Background: a toy robot's forearm ends in a fist that grips a dumbbell. It is split lengthwise, and this is its outward half. Lengths run forward from the elbow axis; depths run outward from the seam.

What it must do:
- Turn in the upper arm, whose cheek stands at a depth of 5.0 mm with a 6.05 mm bore that ends at 10.8 mm. The upper arm's housing has a radius of 13 mm.
- Support the tip of a 3.6 mm pin from the other half, which reaches 3.3 mm deep at 5.2 mm behind and 4.6 mm below the elbow axis. A link 3.6 mm thick, centred on the seam, turns on it with up to 30 N.
- Take screws (2.3 × 8) from the other half at 24.5 and 49.5 mm.
- Hold a 7 mm dumbbell bar at 59.5 mm, upright in the seam plane. Its discs, 35.4 mm across, stand 10 mm above and below the forearm's middle.
- Look like a gloved hand, in white without paint.

Quantity: 100,000 a year.

The dumbbell's bar lies in the seam plane, so each half can carry half of the 7.4 mm bore. It then draws straight out of the mould with no slide. White ABS with a 1.6 mm wall suits the look and the volume. With a hollow that only followed the fist and the forearm, though, the wall would be 3.8 mm thick behind the plate on the back of the hand and up to 4 mm under the cuff, so both would sink visibly and slow the moulding. The hollow therefore rises to a depth of 11.3 mm behind this plate and 10.5 mm behind the lower one at the knuckles, each 2 mm inside the plate's outline. That leaves 2 mm, and 1.3 mm under the two dimples.

Under the cuff the hollow rises to 9 mm, which leaves 2.6 mm. This pocket reaches 6 mm either side of the middle from 46.4 to 48 mm, but only 4 mm from there back to 45 mm, where the forearm's own bevels come close. Across the full width, the cuff's bevelled edges would be left 0.9 mm thick or less. The pocket runs into the forearm's hollow, so that no thin ridge stays between them.

At the elbow the body is cut back to a radius of 13.5 mm, and only a tongue 4.7 mm deep goes on between the cheeks, 0.3 mm clear. A 5.6 mm stub on it reaches 9 mm and forms the journal. It is cored so that it does not sink.

The tongue is open behind for the link. A 6 mm boss stops 0.2 mm from the link and receives the pin's tip in a 3.7 mm hole. The pin is thus held at both ends and does not bend as a cantilever under 30 N.

Two bosses with spigots and 1.8 mm pilots take the screws. Fingers, cuff and plates are moulded in, with the fingers' edges eased so that grooves separate them.

The part in CadQuery (millimetres):

```python
"""Left forearm outer.

The origin is where the elbow axis meets the seam. X runs to the rear, so lengths forward from the elbow are negative; Y runs up and Z outward.
"""

import math
import cadquery as cq

WALL = 1.6
DRAFT = math.tan(math.radians(0.8))  # bosses, ribs and bores
LEAN = math.tan(math.radians(2))  # faces that show
PILOT_D = 1.8
BOSS_D = 4.6
SPIGOT = 1.2  # a screw's boss enters the other half so far


def polar(radius, angle, about=(0, 0)):
    return about[0] + radius * math.cos(math.radians(angle)), about[1] + radius * math.sin(math.radians(angle))


def bearing(a, b):
    return math.degrees(math.atan2(b[1] - a[1], b[0] - a[0]))


def rectangle(x0, x1, y0, y1, r=0):
    return [(x0, y0, r), (x1, y0, r), (x1, y1, r), (x0, y1, r)]


def panel(lo, hi, height, bevel):
    """A facet row's line: a drafted box whose two upper corners are cut back by (across, down)."""
    a, b = bevel
    lean = 1.3 * LEAN * (height + 1)
    return [(lo, 0), (lo + lean, height - b), (lo + lean + a, height), (hi - lean - a, height), (hi - lean, height - b), (hi, 0)]


FOREARM_RISE = 3.5
ELBOW_R = 13
LINK_ARM, LINK_ANGLE, LINK_PEG_D, LINK_T = 7, -45, 3.6, 3.6  # the cranks of the elbow's parallelogram
TONGUE_R, TONGUE_H, STUB_D, STUB_H = 10.8, 4.7, 5.6, 9
FOREARM_ROWS = [(-47, 9.3, 10.3), (-33, 9.3, 10.3), (-24, 12, 11.8), (-7, 11.7, 11.8)]  # along, half height, half width
FOREARM_FIN = [(-14, -4), (-14, -12.3), (-25, -15.8, 2), (-28, -15.8, 0.8), (-37, -4)]
FOREARM_SCREWS = [(-24.5, 0), (-49.5, 0)]
FOREARM_PLATE = [(-15, -5.8, 0.6), (-15, 5.8, 0.6), (-44, 4.8, 0.6), (-44, -4.8, 0.6)]
FOREARM_HATCH = rectangle(-39, -26, -2.8, 2.8, 0.5)
FOREARM_RIDGE = [(-28, 10, 2), (-39.3, 9.3, 1.8)]
CUFF = (-49, -44.5, 9.8, 11.6)
CUFF_POCKET = [(-45, -4), (-45, 4), (-46.4, 4), (-46.4, 6), (-48, 6), (-48, -6), (-46.4, -6), (-46.4, -4)]  # narrower where the forearm's bevels come close
FIST_H, FIST_BORE, FIST_BORE_D = 9.7, -59.5, 7.4
FINGER_LINE = [(-72.5, 0), (-71.3, 9), (-66.5, 12), (-58, 11.8), (-57, 0)]
HAND_PLATE = [(-52, -9, 1), (-52, 9, 1), (-58, 9, 1), (-61.5, 5, 2), (-61.5, -5, 2), (-58, -9, 1)]
KNUCKLE_PLATE = [(-54, -9.25, 1), (-54, 9.25, 1), (-62, 9.25, 1), (-64.8, 5, 2), (-64.8, -5, 2), (-62, -9.25, 1)]


def outline(corners, inset=0.0):
    """A closed polygon through corners (x, y) or (x, y, radius), moved inward by inset."""
    if sum(a[0] * b[1] - b[0] * a[1] for a, b in zip(corners, [*corners[1:], corners[0]])) < 0:
        corners = corners[::-1]
    spots, turns = [cq.Vector(c[0], c[1]) for c in corners], []
    for k, c in enumerate(corners):
        a, b = (spots[k] - spots[k - 1]).normalized(), (spots[(k + 1) % len(spots)] - spots[k]).normalized()
        bend = math.atan2(a.cross(b).z, a.dot(b))
        mitre = cq.Vector(-a.y - b.y, a.x + b.x) * (1 / (1 + a.dot(b)))
        tip = spots[k] + mitre * inset
        if len(c) > 2 and c[2]:
            r = max(c[2] - math.copysign(1, bend) * inset, 0.15)
            back = r * math.tan(abs(bend) / 2)
            turns.append((tip - a * back, tip + (b - a).normalized() * (r * (1 / math.cos(bend / 2) - 1)), tip + b * back))
        else:
            turns.append((tip,))
    edges = []
    for here, there in zip(turns, [*turns[1:], turns[0]]):
        if len(here) > 1:
            edges.append(cq.Edge.makeThreePointArc(*here))
        edges.append(cq.Edge.makeLine(here[-1], there[0]))
    return cq.Wire.assembleEdges(edges)


def wrap(circles, inset=0.0):
    """The outline of a band laid anticlockwise round circles (x, y, radius)."""
    circles = [(x, y, r - inset) for x, y, r in circles]
    ways = [bearing(a, b) - math.degrees(math.acos((a[2] - b[2]) / math.dist(a[:2], b[:2]))) for a, b in zip(circles, [*circles[1:], circles[0]])]
    edges = []
    for k, (c, d) in enumerate(zip(circles, [*circles[1:], circles[0]])):
        sweep = (ways[k] - ways[k - 1]) % 360
        edges.append(cq.Edge.makeThreePointArc(*(cq.Vector(*polar(c[2], ways[k - 1] + sweep * t, c)) for t in (0, 0.5, 1))))
        edges.append(cq.Edge.makeLine(cq.Vector(*polar(c[2], ways[k], c)), cq.Vector(*polar(d[2], ways[k], d))))
    return cq.Wire.assembleEdges(edges)


def slab(corners, z0, z1, inset=0.0, draft=DRAFT, edge=0.0, form=outline):
    """An outline extruded from z0 to z1. It narrows on the way by draft; edge rounds its far rim."""
    wires = [form(corners, inset + draft * abs(z - z0)).moved(cq.Location(cq.Vector(0, 0, z))) for z in (z0, z1)]
    solid = cq.Solid.makeLoft(wires, True)
    return cq.Workplane(obj=solid).faces(">Z").edges().fillet(edge).val() if edge else solid


def peg(at, d, z0, z1, draft=DRAFT):
    """A round boss or hole that is d across at z0 and narrows toward z1; a negative draft widens it."""
    base, way, h = cq.Vector(at[0], at[1], z0), cq.Vector(0, 0, z1 - z0), abs(z1 - z0)
    return cq.Solid.makeCone(d / 2, d / 2 - draft * h, h, base, way) if draft else cq.Solid.makeCylinder(d / 2, h, base, way)


def turned(profile, at=(0, 0)):
    """A profile (r, z) revolved about Z."""
    return cq.Workplane("XZ").polyline(profile).close().revolve(360, (0, 0, 0), (0, 1, 0)).translate((at[0], at[1], 0)).val()


def above(solid, z=0.0):
    space = cq.Workplane("XY", origin=(0, 0, z)).box(600, 600, 200, centered=(True, True, False))
    return cq.Workplane(obj=solid).intersect(space).solids().val()


def group(shapes):
    return cq.Workplane().newObject(shapes)


def hollowed(rows, wall, columns):
    """Rows (level, sizes ...) moved a wall inward; columns says which way each size goes."""
    def cut(level):
        a, b = next((a, b) for a, b in zip(rows, rows[1:]) if level <= b[0])
        return [u + (v - u) * (level - a[0]) / (b[0] - a[0]) for u, v in zip(a, b)]

    first, last = rows[0][0] + wall, rows[-1][0] - wall
    rows = [cut(first), *(r for r in rows[1:-1] if first + 0.5 < r[0] < last - 0.5), cut(last)] if wall > 0 else rows
    out = []
    for k, row in enumerate(rows):
        a, b = rows[max(k - 1, 0)], rows[min(k + 1, len(rows) - 1)]
        out.append([v + columns.get(i, 0) * wall * math.hypot(1, (b[i] - a[i]) / (b[0] - a[0])) for i, v in enumerate(row)])
    return out


def lofted(sections, levels, wall, along, lean=LEAN):
    """Joins sections, each a chain of Bezier curves (across, height), and trims the body at the seam. Both ends lean in."""
    wires = []
    for curves, level in zip(sections, levels):
        t = (level - levels[0]) / (levels[-1] - levels[0])
        rake = lean if t < 0.3 else -lean if t > 0.7 else 0
        edges = []
        for curve in [*curves, (curves[-1][-1], curves[0][0])]:
            if along == "Y":
                spots = [cq.Vector(u, level + rake * h, h) for u, h in curve]
            else:
                spots = [cq.Vector(level + rake * h, u, h) for u, h in curve]
            edges.append(cq.Edge.makeLine(*spots) if len(spots) == 2 else cq.Edge.makeBezier(spots))
        wires.append(cq.Wire.assembleEdges(edges))
    return above(cq.Solid.makeLoft(wires, True), -0.4 if wall > 0 else 0)


def facet(rows, wall=0.0, blend=1.2, along="Y", lean=LEAN):
    """A half body of flat or gently curved panels through rows (level, [(across, height), ...]), with its creases blended."""
    boxes = [(level, line[0][0], line[-1][0], max(h for _, h in line)) for level, line in rows]
    lines = [[c for p in line for c in p] for _, line in rows]
    inner = hollowed(boxes, wall, {1: 1, 2: -1, 3: -1})
    shapes = hollowed([(b[0], *line) for b, line in zip(boxes, lines)], wall, {})
    sections = []
    for (_, lo, hi, high), (_, *shape) in zip(inner, shapes):
        across, up = shape[::2], shape[1::2]
        line = [cq.Vector(lo + (u - across[0]) * (hi - lo) / (across[-1] - across[0]), h * high / max(up) if h else -1) for u, h in zip(across, up)]
        curves, start = [], line[0]
        for a, b, c in zip(line, line[1:], line[2:]):
            p, q = (b + (n - b) * min(blend / (n - b).Length, 0.45) for n in (a, c))
            curves, start = [*curves, (start, p), (p, b, q)], q
        sections.append([[(v.x, v.y) for v in curve] for curve in [*curves, (start, line[-1])]])
    return lofted(sections, [r[0] for r in inner], wall, along, lean)


def bosses(places, d, z0=-2.0):
    """What stands in a room for screws: columns that widen toward the wall."""
    return [peg(p, d, z0, 50, -DRAFT) for p in places]


def spigots(places):
    r = BOSS_D / 2
    return [turned([(0, -SPIGOT), (r - 0.3, -SPIGOT), (r, 0.3 - SPIGOT), (r, 0.2), (0, 0.2)], p) for p in places]


def pilot(at, z0, z1):
    """A hole for a tapping screw, with its lead-in at z0."""
    r = PILOT_D / 2
    return turned([(0, z0 - 0.3), (r + 0.3, z0 - 0.3), (r + 0.3, z0), (r, z0 + 0.3), (r - 0.009 * (z1 - z0), z1), (0, z1)], at)


def forearm_bodies(wall=0.0):
    return [
        facet([(x, panel(-z, z, h, (4, 4))) for x, z, h in FOREARM_ROWS], wall, along="X"),
        slab(FOREARM_FIN, -0.4 * bool(wall), 7 - wall, wall, 2 * LEAN),
        facet([(z, [(-71.9, 0), (-70.7, 8.6), (-66.2, 11.4), (-50, 10.8), (-42, 8), (-41.5, 0)]) for z in (0.2 - FIST_H, FIST_H - 0.2)], wall),
    ]


def tongue(wall=0.0):
    return slab([(-13, 0, 9.5), (0, 0, TONGUE_R)], -0.4 * bool(wall), TONGUE_H - wall, wall, LEAN, form=wrap)


def finger(z0, z1):
    """One finger, with its edges eased so that a groove lies between it and the next."""
    eased = [(x + 0.75 * (k < 3), h and h - 0.75) for k, (x, h) in enumerate(FINGER_LINE)]
    rows = [(z0, eased), (z0 + 0.6, FINGER_LINE), (z1 - 0.6, FINGER_LINE), (z1, eased)]
    return facet(rows, blend=2, lean=0)


def forearm_peg():
    return polar(LINK_ARM, LINK_ANGLE + FOREARM_RISE)


def forearm_skin():
    x0, x1, z, h = CUFF
    pitch = FIST_H / 2 - 0.25
    cuff = facet([(x, panel(-z, z, h, (3, 3))) for x in (x0, x1)], along="X")
    # a raised panel that follows the body crown
    proud = facet([(x, panel(-z, z, h, (4, 4))) for x, z, h in FOREARM_ROWS], -0.9, along="X")
    plate = cq.Workplane(obj=slab(FOREARM_PLATE, 8, 50)).intersect(proud).cut(slab(FOREARM_HATCH, 7, 20, draft=-LEAN))
    stub = turned([(0, TONGUE_H - 1), (STUB_D / 2, TONGUE_H - 1), (STUB_D / 2 - 0.07, STUB_H - 0.4), (STUB_D / 2 - 0.5, STUB_H), (0, STUB_H)])
    return (
        cq.Workplane()
        .union(group([*forearm_bodies(), slab(FOREARM_RIDGE, 0, 3, draft=LEAN, edge=1.2, form=wrap)]))
        .union(cuff)
        .union(group([finger(pitch * k + 0.03, pitch * (k + 1) - 0.03) for k in range(-2, 2)]))
        .union(plate)
        .union(group([slab(HAND_PLATE, 8, 13.3, draft=2 * LEAN, edge=0.6), slab(KNUCKLE_PLATE, 8, 12.5, draft=LEAN, edge=0.4)]))
        .cut(group([peg((-55.5, y), 2.2, 14, 12.6, 0.2) for y in (-5.3, 5.3)]))
        .cut(peg((0, 0), 2 * ELBOW_R + 1, -1, 20, -DRAFT))
        .union(group([tongue(), stub]))
        .union(group(spigots(FOREARM_SCREWS)))
    )


def forearm_room():
    bore = cq.Workplane(cq.Plane((FIST_BORE, -12, 0), (0, 0, -1), (0, 1, 0))).circle(FIST_BORE_D / 2).extrude(24)
    return (
        cq.Workplane()
        .union(group(forearm_bodies(WALL)))
        .cut(peg((0, 0), 2 * (ELBOW_R + WALL) + 1, -1, 20, -DRAFT))
        .union(group([tongue(WALL), peg((0, 0), 2.6, 0, STUB_H - WALL)]))
        .union(slab(rectangle(0.5, 13, -13, 13), -0.4, TONGUE_H - WALL - 0.1))  # open behind, for the link
        .union(above(bore.val(), -0.4))
        .cut(peg(forearm_peg(), LINK_PEG_D + 2.4, LINK_T / 2 + 0.2, 9))
        .union(group([slab(HAND_PLATE, 8, 11.3, 2), slab(KNUCKLE_PLATE, 8, 10.5, 2), slab(CUFF_POCKET, 7, 9)]))  # so that plates and cuff don't sink
        .union(peg(forearm_peg(), LINK_PEG_D + 0.1, 0, 3.5, 0))
        .cut(group(bosses(FOREARM_SCREWS, BOSS_D + 0.2)))
        .union(group([pilot(p, -SPIGOT, 9) for p in FOREARM_SCREWS]))
    )


skin = forearm_skin()
room = forearm_room()

result = skin.cut(room)
```
